This shaft joins the spinning bell of a drone motor to its bearings. Torque goes from the bell straight to the propeller, so the shaft carries the 130 N upward pull and keeps everything on one axis.

Datum: the bell's top face; depths go down from it. The bell has a 12 H6 bore down to 11 mm, where the shaft must sit tight. Two 6001 bearings with 12 mm bores follow, at 11 to 19 and 48 to 56 mm; the shaft must slide through them by hand. A spacer with a 12.2 mm bore fills the gap between their inner rings, and the bell bears on the upper ring. At 56 mm an M4 screw from below pulls a 16 mm disc against the lower bearing's inner ring, with about 2 kN. Above the bell lies the propeller hub, 5 mm thick with a 16 mm bore, which has to be centred. Mist and water reach the top. 1,200 a year.

Hardenable stainless steel, 420, gives a journal that resists rust and wear, and the whole part is turned.

The pull must not depend on a press fit. A head 2 mm high lies on top of the bell, so the bell lifts the shaft by it. At 15.95 mm across the head also centres the hub. Below it, the first 11 mm are 12.03 mm for a tight fit in the bell; from there on it is drawn as 11.985 mm and held to 11.980 to 11.990 mm. A 12 mm h6 shaft, which is 11.989 to 12.000 mm, would miss the sliding fit: a 6001's bore may be as small as 11.992 mm, so the shaft could be 8 µm too thick for it. The smaller size leaves 2 to 20 µm of play in both bearings.

The shaft ends at 55.7 mm, 0.3 short of the bearing's face. So the disc clamps the ring and not the shaft's end. The M4 thread is 9 mm deep.

With no torque to carry, the middle can go. An 8 mm hole, 42 mm deep from the top of the head, leaves a 2 mm wall of 63 mm²; the screw's 2 kN stretches it with 32 MPa. About 4 mm of solid steel stays between hole and thread, so water can't pass through. A rubber plug shuts the hole's mouth, so that it doesn't fill with spray.

CAD program (CadQuery, mm):

```python
"""Motor shaft. Hangs by its head in the bell (CAP). The disc at its foot passes the thrust to the lower bearing.

The shaft is drawn with z = 0 at the bell's top face and z up. The heights in the constants count from the motor's mounting face, 54 below that.
"""

from math import radians, tan
import cadquery as cq

PITCH = {3: 0.5, 4: 0.7, 5: 0.8, 6: 1.0}
LEAD_IN = 0.4
TAP_DEPTH = {"lid": 7, "post": 7, "shaft": 9}
PILOT_H = 2
COLUMN_TOP = 43
BEARING = (12, 28, 8)  # 6001-2RS
BEARING_Z = (-PILOT_H, COLUMN_TOP - BEARING[2])
RING_Z = 13
RING_H = 29
CAP_Z = RING_Z + RING_H
CAP_H = 12
SHAFT_HEAD, SHAFT_SHORT, SHAFT_HOLLOW = (16, 2), 0.3, (8, 42)
HUB_Z = CAP_Z + CAP_H


def turned(profile):
    """A body of revolution about z from corners (radius, height)."""
    return cq.Workplane("XZ").polyline(profile).close().revolve(360, (0, 0), (0, 1))


def tapped(d, mouth, depth):
    """A blind tapped hole, upwards from height mouth: the thread, and three pitches of the drilled hole beyond it."""
    core = d - PITCH[d]
    end = mouth + depth + 3 * PITCH[d]
    return turned([(0, mouth), (d / 2, mouth), (d / 2, mouth + depth), (core / 2, mouth + depth),
                   (core / 2, end), (0, end + core / 2 / tan(radians(70)))])


foot, grip = BEARING_Z[0] + SHAFT_SHORT - HUB_Z, COLUMN_TOP - HUB_Z
journal, press, head = BEARING[0] / 2 - 0.0075, BEARING[0] / 2 + 0.015, SHAFT_HEAD[0] / 2 - 0.025  # the journal, 11.980 to 11.990 across, slides through both bearings

result = (
    turned([(0, foot), (journal - LEAD_IN, foot), (journal, foot + LEAD_IN), (journal, grip), (press, grip), (press, 0), (head, 0),
            (head, SHAFT_HEAD[1] - LEAD_IN), (head - LEAD_IN, SHAFT_HEAD[1]), (0, SHAFT_HEAD[1])])
    .cut(tapped(4, foot, TAP_DEPTH["shaft"]))
    .faces(">Z").workplane(origin=(0, 0, SHAFT_HEAD[1]))
    .hole(SHAFT_HOLLOW[0], SHAFT_HOLLOW[1])
)
```
